Grease from a pair of gears must not reach a torch cable that passes through their middle. The part we need bridges the gap between a fixed aluminium roof and a hollow steel shaft that turns below it.

All heights are from the wrist centre. The roof has a 55 mm H7 bore from −24.5 down to −28.5, with a flat of 62 mm diameter round its lower end. The shaft has a ground bore of 56 mm from −35.6 to its floor at −46, and continues below with a 50 mm bore. The gear's toe begins at −30.3, outside 33 mm radius.

The cable is 28 mm thick, slides up and down, and its way must not be narrowed below 50 mm. The shaft turns at up to 700°/s, back and forth. There is no pressure. We build 400 a year.

Only 3 mm of radius lies between the cable's 50 mm bore and the shaft's 56 mm track, so a lip seal won't fit. An X-ring, 50.52 x 1.78, does. At 700°/s it rubs at 0.34 m/s.

Its groove is 1.55 mm deep from the track, which squeezes the ring by 0.23 mm, or 13%. Beneath the groove 1.45 mm of wall is left, so I choose steel, turned from tube and blackened.

The top is 55.05 mm across and is pressed into the roof. A collar 58 mm wide and 1.5 mm thick stops it against the roof's underside and sets its height. The skirt runs 0.1 mm clear of the track all round and ends 0.5 mm above its floor. The upper mouth has a 1.5 mm chamfer and the lower one 0.5 mm, so that the cable doesn't slide over a sharp edge.

The part in build123d (millimetres):

```python
"""Wrist sleeve."""

import math
from dataclasses import dataclass
from build123d import *

X, Y, Z = Vector(1, 0, 0), Vector(0, 1, 0), Vector(0, 0, 1)
STOCK = 3
LEAD = 0.5  # lead-in chamfer
ADD = Mode.ADD
CUT = Mode.SUBTRACT


def spot(axis, level, u=0, v=0):
    """The point (u, v) of the plane across an axis. X: u, v = y, z. Y: x, z. Z: x, y."""
    return Vector(level, u, v) if axis.X else Vector(u, level, v) if axis.Y else Vector(u, v, level)


def oblong(u0, u1, v0, v1, r=0):
    return [(u0, v0, r), (u1, v0, r), (u1, v1, r), (u0, v1, r)]


def bends(corners):
    """For each corner (u, v, radius): its point, the directions in and out, the angle that it turns and its radius."""
    points = [Vector(*c[:2]) for c in corners]
    for k, c in enumerate(corners):
        way_in, way_out = (points[k] - points[k - 1]).normalized(), (points[(k + 1) % len(points)] - points[k]).normalized()
        yield points[k], way_in, way_out, math.atan2(way_in.cross(way_out).Z, way_in.dot(way_out)), c[2] if len(c) > 2 else 0


def spans(corners):
    """The lines (start, end) and arcs (start, middle, end, signed radius) of an outline."""
    rounds = []
    for point, way_in, way_out, angle, r in bends(corners):
        back, bulge = r * abs(math.tan(angle / 2)), r / math.cos(angle / 2) - r
        middle = point + (way_out - way_in).normalized() * bulge if r else point
        rounds.append((point - way_in * back, middle, point + way_out * back, math.copysign(r, angle)))
    for this, following in zip(rounds, rounds[1:] + rounds[:1]):
        if this[3]:
            yield this
        if (following[0] - this[2]).length > 1e-5:
            yield this[2], following[0]


def sketch(corners, place):
    """The face inside an outline; place(u, v) says where it lies."""
    runs = [[place(p.X, p.Y) for p in span[:3]] for span in spans(corners)]
    return Face(Wire([Edge.make_line(*run) if len(run) == 2 else Edge.make_three_point_arc(*run) for run in runs]))


def turn(axis, profile, centre=(0, 0), mode=ADD):
    """Revolves a profile of corners (radius, level, fillet) about an axis through centre."""
    face = sketch(profile, lambda r, h: spot(axis, h, centre[0], centre[1] + r))
    revolve(face, Axis(spot(axis, 0, *centre), axis), mode=mode)


def stepped(outside, inside=None, edge=LEAD):
    """The profile of a turned piece from its steps [level, d, level, d, ..., level], with its edges chamfered."""
    def side(steps):
        return [(steps[k] / 2, steps[k + e]) for k in range(1, len(steps), 2) for e in (-1, 1)]

    corners = side(outside) + (side(inside)[::-1] if inside else [(0, outside[-1]), (0, outside[0])])
    turns, out = list(bends(corners)), []
    for k, (point, way_in, way_out, angle, _) in enumerate(turns):
        c = min(edge, 0.4 * (point - turns[k - 1][0]).length, 0.4 * (point - turns[(k + 1) % len(turns)][0]).length)
        cut = [point - way_in * c, point + way_out * c] if angle > 0 and point.X and c else [point]
        out += [(p.X, p.Y) for p in cut]
    return out


def bit(profile):
    """The solid of a profile about z, to be placed many times."""
    return Solid.revolve(sketch(profile, lambda r, h: Vector(r, 0, h)), 360, Axis.Z)


def frame(origin, axis, toward=None):
    """The place of a round piece: its z along axis, its x toward."""
    return Location(Plane(origin, x_dir=toward or (Y if axis.X else X), z_dir=axis))


@dataclass(frozen=True)
class Seat:
    """A bore from mouth to floor, levels along the axis of up. fit: H7, with a lead-in; cored: the hole that it starts from."""
    up: Vector
    d: float
    mouth: float
    floor: float
    centre: tuple = (0, 0)
    cored: float = 0
    fit: bool = False

    def bored(self):
        r, depth, c = self.d / 2, abs(self.mouth - self.floor), LEAD * self.fit
        wall = [(r + c, STOCK), (r + c, 0), (r, -c)] if c else [(r, STOCK)]
        return bit([(0, STOCK), *wall, (r, -depth), (0, -depth)]).moved(frame(spot(self.up, self.mouth, *self.centre), self.up))


FLANGE_BORE, ROOF, ROOF_UNDER = 50, -24.5, -28.5
WRIST_SLEEVE_SEAT = Seat(-Z, 55, ROOF_UNDER, ROOF + 1.5, cored=46, fit=True)
X_RING_AT = -41
X_GROOVE = (1.55, 2.2)
X_TRACK, X_TRACK_FLOOR, SLEEVE_MOUTH_R = 56, -46, 1.5
WRIST_SLEEVE = [
    *stepped([X_TRACK_FLOOR + 0.5, X_TRACK - 0.2, ROOF_UNDER - 1.5, 58, ROOF_UNDER, WRIST_SLEEVE_SEAT.d + 0.05, ROOF], edge=0.3)[:-2],
    (FLANGE_BORE / 2 + SLEEVE_MOUTH_R, ROOF), (FLANGE_BORE / 2, ROOF - SLEEVE_MOUTH_R), (FLANGE_BORE / 2, X_TRACK_FLOOR + 1),
    (FLANGE_BORE / 2 + LEAD, X_TRACK_FLOOR + 0.5),
]
X_RING_GROOVE = oblong(X_TRACK / 2 - X_GROOVE[0], X_TRACK / 2, X_RING_AT - X_GROOVE[1] / 2, X_RING_AT + X_GROOVE[1] / 2)

with BuildPart() as sleeve:
    turn(Z, WRIST_SLEEVE)
    turn(Z, X_RING_GROOVE, mode=CUT)

result = sleeve.part
```
